Each globe carries two of these discs, one at each pole of its 127 mm ball, so 40,000 are wanted a year, preferably from one tool. The seat is a flat land 10 mm across, the datum, with a hub 7.7 mm across and 1.5 mm high in its middle. At the north the disc lies loose and a finger turns it against the map to compare hours; a metal arm passes 2.0 mm above the land. At the south it is cemented, and a 14 mm spacer bears on the hub's end, which the disc must not reach. The map beneath should stay visible.

Clear acrylic shows the map, and injection moulding forms the hour marks with the disc, so one shape serves both poles.

The thickness is 1 mm. That leaves the hub 0.5 mm proud at the south, so the spacer never touches the disc. At the north there is at most 1.0 mm under the arm; the disc would have to rise 1.5 mm to leave the hub, so it can't lift straight off.

An 8 mm bore gives 0.3 mm of play on the hub, enough to turn freely. At 26 mm across, the rim stands about 1.1 mm off the curving ball, where a fingertip can catch it, and its upper edge is rounded to 0.3 mm.

The 24 ticks, one an hour, are 3 mm long, 0.5 mm wide and 0.15 mm deep. They lie in the top face, so the underside stays plain.

The part in FreeCAD (millimetres):

```python
"""Pole cap. At the north pole it lies free on the hub as the hour dial; at the south pole it is cemented and guards the map."""

import FreeCAD as App
import Part
from FreeCAD import Vector

HUB_D = 7.7
CAP_D, CAP_T, CAP_EDGE = 26, 1, 0.3
CAP_HOLE = HUB_D + 0.3
HOURS, HOUR_R, HOUR_L, HOUR_W, HOUR_DEPTH = 24, 10.5, 3, 0.5, 0.15  # the hour dial's ticks

cap = Part.makeCylinder(CAP_D / 2, CAP_T)
top_edges = [e for e in cap.Edges if e.BoundBox.ZMin > CAP_T / 2]
cap = cap.makeFillet(CAP_EDGE, top_edges)
cap = cap.cut(Part.makeCylinder(CAP_HOLE / 2, 3 * CAP_T, Vector(0, 0, -CAP_T)))

tick = Part.makeBox(
    HOUR_L,
    HOUR_W,
    2 * HOUR_DEPTH,
    Vector(HOUR_R - HOUR_L / 2, -HOUR_W / 2, CAP_T - HOUR_DEPTH),
)
ticks = [tick.rotated(Vector(0, 0, 0), Vector(0, 0, 1), i * 360 / HOURS) for i in range(HOURS)]
cap = cap.cut(ticks)

result = cap
Part.show(result)
```
